A 117 g toy quadcopter stands and lands on four of these, one under each arm. Measure outward from the aircraft's middle and downward from the flat pad under the arm.

- The pad has a socket 7.4 × 4.2 mm at its inner end and 0.11 mm wider at its mouth, 6.5 deep, centred 43 mm out with its long side along the arm.
- A boss for a 1.4 × 6 mm screw stands 35.5 mm out. Its hole is 5.5 mm deep.
- The floor is 62 mm below the pad. The foot should stand at least 75 mm out, for a steady stance.
- The user replaces a broken leg with a small screwdriver, from below.
- It must survive a 1 m drop of the aircraft onto wood, and must not dig into a lawn.
- 400,000 a year, at toy cost.

A drop lands on one leg first, so it should bend and spring back. Nylon does that better than ABS, and moulding suits the number.

The leg sweeps out to a foot centred 86 mm from the middle. It is a U-shaped channel, open on its outer face: the mould's core leaves that way, and the walls stay thin. The side walls grow from 0.8 mm at the top to 1.3 mm lower down, where the leg is slim. The foot flares to 11 mm across to spread the load on grass, and is hollow underneath.

At the top, a hollow peg fills the socket with about 0.16 mm to spare and takes the sideways load. The screw holds the leg up, and also takes the pull when a landing tips the leg about its outer edge. It bears on a 1.2 mm plate, and a window in the leg's inner side lets screw and driver in from below.

The model, in CadQuery:

```python
"""Leg, as it stands: z is measured up from the floor, so the pad is at z = 62. In names and comments, s runs outward from the aircraft's middle (x) and t across the arm (y)."""

import math
import cadquery as cq

WALL = 0.9
DRAFT = 1
CLEAR_D = 1.6
WELL_D = 3
FIT = 0.1
LEG_ROWS = ((62, 31.5, 48, 7.4), (57, 32.5, 51, 7.2), (51, 38, 55.6, 6.9), (45, 48, 61.5, 6.5), (38, 58.5, 67.3, 6.1),
            (28, 68.5, 74, 5.6), (18, 75.6, 79.8, 5.2), (9, 80.6, 83.8, 4.8), (4, 83, 85.3, 4.4))
FOOT_ROWS = ((0, 86, 5.4), (1.2, 86, 5.6), (2.6, 85.7, 4.4), (4.5, 85.2, 3.3), (7, 84.4, 2.9), (10, 83.3, 2.5))  # z, s, radius
SOLE_ROWS = ((0, 86, 4.2), (4, 85.2, 2), (8.6, 84.4, 0.9))  # the hollow under the foot
LEG_TOP_Z, CHANNEL_Z, LEG_WALL = LEG_ROWS[0][0], (11, 56.5), 0.9
LEG_SIDE_WALLS = (0.8, 0.8, 0.8, 0.8, 1, 1.3, 1.3, 1.2)  # row by row, thickest where the leg is slim
PEG_S, PEG_L, PEG_W, PEG_H, LEG_SCREW_S, LEG_PLATE_T = 43, 7.4, 4.2, 6.5, 35.5, 1.2


def tan(degrees):
    return math.tan(math.radians(degrees))


def oval(s, length, width, z0, z1, draft=0):
    """A round-ended bar along the arm, centred on s, which widens toward z1 by its draft."""
    return cq.Workplane("XY", origin=(s, 0, z0)).slot2D(length, width).extrude(z1 - z0, taper=-draft)


def leg_section(z, inner, outer, width):
    """A U that is closed toward the middle of the aircraft, and runs on past the leg's outer face."""
    end, half = outer + 2, width / 2
    nose = min(0.8 * (outer - inner), width)
    at_end, at_nose = half + 2 * tan(1.5), half - (outer - inner - nose) * tan(1.5)
    return (
        cq.Workplane("XY", origin=(0, 0, z))
        .bezier([(inner + nose, at_nose), (inner - nose / 3, at_nose - 0.1), (inner - nose / 3, 0.1 - at_nose), (inner + nose, -at_nose)])
        .lineTo(end, -at_end)
        .lineTo(end, at_end)
        .close()
        .val()
    )


def leg_blank():
    return cq.Workplane(obj=cq.Solid.makeLoft([leg_section(*row) for row in LEG_ROWS]))


def leg_channel():
    """The leg is cored out from its outer face. Where it lies flat, its wall measures more along s."""
    sections = []
    for k, (z, inner, outer, width) in enumerate(LEG_ROWS[:-1]):
        above, below = LEG_ROWS[max(k - 1, 0)], LEG_ROWS[k + 1]
        slope = (below[1] - above[1]) / (below[0] - above[0])
        sections.append(leg_section(z, inner + LEG_WALL * math.hypot(1, slope), outer + 1, width - 2 * LEG_SIDE_WALLS[k]))
    low, high = CHANNEL_Z
    outline = (
        cq.Workplane("YZ", origin=(LEG_ROWS[0][1], 0, (low + high) / 2 - 0.6))
        .slot2D(high - low, LEG_ROWS[0][3] - WALL, 90)
        .extrude(FOOT_ROWS[0][1], taper=-DRAFT / 2)
    )
    return cq.Workplane(obj=cq.Solid.makeLoft(sections)).intersect(outline)


def leg_inboard(reach=10):
    """All that lies on the inner side of the leg's outer face."""
    face = [(outer, z) for z, _, outer, _ in LEG_ROWS] + [(FOOT_ROWS[0][1], 0)]
    return (
        cq.Workplane("XZ")
        .spline(face)
        .lineTo(0, 0)
        .lineTo(0, LEG_TOP_Z)
        .close()
        .extrude(reach, both=True)
    )


def round_loft(rows, ruled=False):
    circles = [cq.Wire.makeCircle(radius, cq.Vector(s, 0, z), cq.Vector(0, 0, 1)) for z, s, radius in rows]
    return cq.Workplane(obj=cq.Solid.makeLoft(circles, ruled))


def leg_foot():
    return round_loft(FOOT_ROWS)


def foot_hollow():
    return round_loft(SOLE_ROWS, ruled=True)


def leg_screw_way():
    """The window through which the screw and its driver go in, and the pocket behind it that cores out the root"""
    half, top = WELL_D / 2 + 0.2, LEG_TOP_Z - LEG_PLATE_T
    back = LEG_SCREW_S + half + 0.5
    front, bottom = LEG_ROWS[0][1] - 2, CHANNEL_Z[1] - 6
    height = top - CHANNEL_Z[1] - FIT
    window = cq.Workplane("XY", origin=(front, 0, bottom)).box(back - front, 2 * half, top - bottom, centered=(False, True, False))
    pocket = (
        cq.Workplane("YZ", origin=(back, 0, top - height / 2))
        .rect(2 * half, height)
        .extrude(LEG_ROWS[0][2] - back - FIT, taper=DRAFT)
    )
    return window.union(pocket)


def leg_peg():
    return oval(PEG_S, PEG_L - FIT / 2, PEG_W - FIT / 2, LEG_TOP_Z, LEG_TOP_Z + PEG_H - 0.3, -DRAFT / 2)


def leg_root_holes():
    peg_hole = oval(PEG_S, PEG_L - 2 * WALL - 0.4, PEG_W - 2 * WALL - 0.4, LEG_TOP_Z - 0.2, LEG_TOP_Z + PEG_H, DRAFT / 2)
    screw_hole = cq.Workplane("XY", origin=(LEG_SCREW_S, 0, LEG_TOP_Z - LEG_PLATE_T)).circle(CLEAR_D / 2).extrude(LEG_PLATE_T)
    return peg_hole.union(screw_hole)


result = (
    leg_blank()
    .intersect(leg_inboard())
    .cut(leg_channel())
    .union(leg_foot())
    .union(leg_peg())
    .cut(foot_hollow())
    .cut(leg_screw_way())
    .cut(leg_root_holes())
)
```
